- Leads cooling water through the oil sump of a thrust bearing and back. Three work side by side and share 15 l/min of clean water.
- Datum: the oil-side face of the plate that carries the tubes.
- Plate: 15 mm thick, with holes of 12.1 mm, 55 mm apart for the two ends of one tube. Water enters and leaves at its outer face.
- Fins: a pack of thin copper plates with 12 mm holes on the same spacing, from 58 to 318 mm inside the datum. Heat must pass well from fins to tube.
- Far wall of the sump: 371 mm inside the datum.
- Oil at 50 to 55 °C. The thrust pads alone give off an estimated 1.3 kW.
- No water joint should lie in the oil.
- 90 a year.

Since no water joint may lie in the oil, each tube is a single hairpin and both its ends are at the plate. It is bent from 12 × 1 mm copper tube. Copper conducts heat well, bends easily and can be soldered to both plate and fins.

The legs stand 55 mm apart, so the bend has a radius of 27.5 mm, or 2.3 times the tube's diameter. The legs stay straight for 320 mm inside the plate. The bend therefore starts 2 mm behind the last fin, and the whole pack sits on straight tube. The tip reaches 320 + 27.5 + 6 = 353.5 mm, which leaves 17.5 mm to the sump's far wall.

At the other end the legs run through the plate's full 15 mm and finish flush with its outer face, so the solder has the longest joint available.

Each tube takes 5 l/min. In its 10 mm bore that is 83 cm³/s / 0.785 cm² = 1.1 m/s.

CAD program (build123d, mm):

```python
"""Cooler tube."""

from build123d import *

COOLER_PORTS = 55
COOLER_PLATE_T = 15
COOLER_TUBE_D = 12
COOLER_REACH = 320
COOLER_TUBE_WALL = 1
CUT = Mode.SUBTRACT

r, reach = COOLER_PORTS / 2, -COOLER_REACH
with BuildPart() as tube:
    with BuildLine() as path:
        Line((0, -r, COOLER_PLATE_T), (0, -r, reach))
        ThreePointArc((0, -r, reach), (0, 0, reach - r), (0, r, reach))
        Line((0, r, reach), (0, r, COOLER_PLATE_T))
    with BuildSketch(Plane((0, -r, COOLER_PLATE_T))):
        Circle(COOLER_TUBE_D / 2)
        Circle(COOLER_TUBE_D / 2 - COOLER_TUBE_WALL, mode=CUT)
    sweep(path=path.wire())

result = tube.part
```
